- A robot's knee is driven by a crank higher up the thigh. This piece carries the force from the crank to an equal lever on the shank.
- Pins: two, 20 mm in diameter, parallel, 154.3 mm apart. It swings on both, in wrapped bushes of 22 mm outside diameter and 12 mm length.
- Forks: crank and lever each hold their pin on both sides. The gap between a fork's faces is 12.2 mm.
- Clearance: at each end of travel the fork's closed foot comes within 10.2 mm of the line between the pins, 32 mm from the nearer pin.
- Load: 29.6 kN, push or pull, at both ends of the knee's 145° travel.
- The piece shows through a slot in the knee's shell, where dust and damp air get in.
- 200 a year.

29.6 kN in a bar only 12 mm thick is a task for steel. I choose 42CrMo4, quenched and tempered, milled from plate. The 12.2 mm fork gap fixes the thickness and leaves 0.2 mm of play in all.

Each eye is 34 mm across around a 22 mm bore. That leaves 6 mm of wall on both sides, or 144 mm² together, and a mean stress of 206 MPa. This is the weakest section. The bush sees 29,600/(20 × 12) = 123 MPa, so it must be a high-load type with a woven liner.

Between the eyes the bar narrows to 14 mm. It must, because the fork's foot leaves only 10.2 mm from the centre line; a half width of 7 clears it by 3.2 mm. The waist still has 168 mm² and runs at 176 MPa. Hollow bends of 20 mm radius lead from waist to eye without a sharp corner.

Nickel plating keeps the visible piece from rusting.

CAD program (OpenSCAD, mm):

```openscad
// Knee link.

$fn = 96;

THIGH = 375;
KNEE_SETBACK = 20;

KNEE_DRIVE_Z = -222;

LINK_PIN = 20;
LINK_THICK = 12;
LINK_EYE = 17;
LINK_WAIST = 7;
KNEE_AT = [-KNEE_SETBACK, -THIGH];
LINK_LENGTH = norm(KNEE_AT - [0, KNEE_DRIVE_Z]);

eps = 0.5;

function turn(a) = (a % 360 + 360) % 360;

// The direction square to the band's straight run from wheel a to wheel b.
function lean(a, b) =
    atan2(b[1] - a[1], b[0] - a[0])
    - acos((a[2] - b[2]) / norm([b[0] - a[0], b[1] - a[1]]));

// The band's arc on wheel b, between wheels a and c.
function bend(a, b, c) =
    let (
        from = lean(a, b),
        to = lean(b, c),
        sweep = b[2] < 0 ? -turn(from - to) : turn(to - from),
        n = max(1, ceil(abs(sweep) * $fn / 360))
    )
    [for (i = [0 : n])
        let (t = from + sweep * i / n)
        [b[0] + b[2] * cos(t), b[1] + b[2] * sin(t)]];

// The face inside a band laid anticlockwise round wheels [u, v, r]; r < 0 is a hollow bend.
module outline(wheels) {
    n = len(wheels);
    polygon([
        for (i = [0 : n - 1])
            each bend(wheels[(i + n - 1) % n], wheels[i], wheels[(i + 1) % n])
    ]);
}

module link() {
    v = LINK_WAIST + 20;
    linear_extrude(LINK_THICK)
        outline([
            [0, 0, LINK_EYE],
            [27, -v, -20],
            [LINK_LENGTH - 27, -v, -20],
            [LINK_LENGTH, 0, LINK_EYE],
            [LINK_LENGTH - 27, v, -20],
            [27, v, -20]
        ]);
}

difference() {
    link();
    for (x = [0, LINK_LENGTH])
        translate([x, 0, -eps])
            cylinder(d = LINK_PIN + 2, h = LINK_THICK + 2 * eps);
}
```
